Three motor leads, each about 4.5 mm across and 7.2 mm apart in a row, pass through a slot in the lid of a drone's motor controller, and this piece must keep hose water out and the leads off the metal edge. The lid is 3 mm thick; the slot is 8 x 22 mm with 3.5 mm corners at the lower face and about 0.3 mm wider at the upper one, a circuit board lies 3 mm below the lid, and the motor's windings are 7 mm above it. The lid gets warm and shakes with the motor, and 120,000 are needed a year.

EPDM stands heat and weather, and it is soft enough to be pushed through the slot. It is compression moulded in one piece with its flanges.

The body is 8.6 x 22.6 mm, so the lower edge of the slot squeezes it by 0.3 mm all round. A flange 1 mm thick on each face stands 0.6 mm out from the body and holds it in place. The lower flange leaves 2 mm to the board. The rubber stretches enough to come off the mould over these flanges, so a plain two-part mould will do.

The three holes are 4.6 mm, which lets the leads be threaded without tearing the 2.6 mm of rubber between them. They don't seal by themselves: a little silicone sealant closes the gap round each lead after fitting.

The part in CadQuery (millimetres):

```python
"""Phase grommet. Closes the slot in the motor base round the stator's three leads."""

import cadquery as cq

BASE_T = 3
PHASE_HOLE = (8, 22)
PHASE_LEAD_D = 4.6
WIRE_PITCH = 7.2


def pad(width, length, radius, z0, z1):
    """A rounded rectangular pad from z0 to z1."""
    return (
        cq.Workplane("XY", origin=(0, 0, z0))
        .box(width, length, z1 - z0, centered=(True, True, False))
        .edges("|Z")
        .fillet(radius)
    )


wide, long = PHASE_HOLE
grommet = pad(wide + 0.6, long + 0.6, 3.8, 0, BASE_T)
for z in (-1, BASE_T):
    grommet = grommet.union(pad(wide + 1.8, long + 1.8, 4.4, z, z + 1))
grommet = (
    grommet.faces(">Z")
    .workplane(origin=(0, 0, 0))
    .pushPoints([(0, k * WIRE_PITCH) for k in (-1, 0, 1)])
    .hole(PHASE_LEAD_D)
)

result = grommet
```
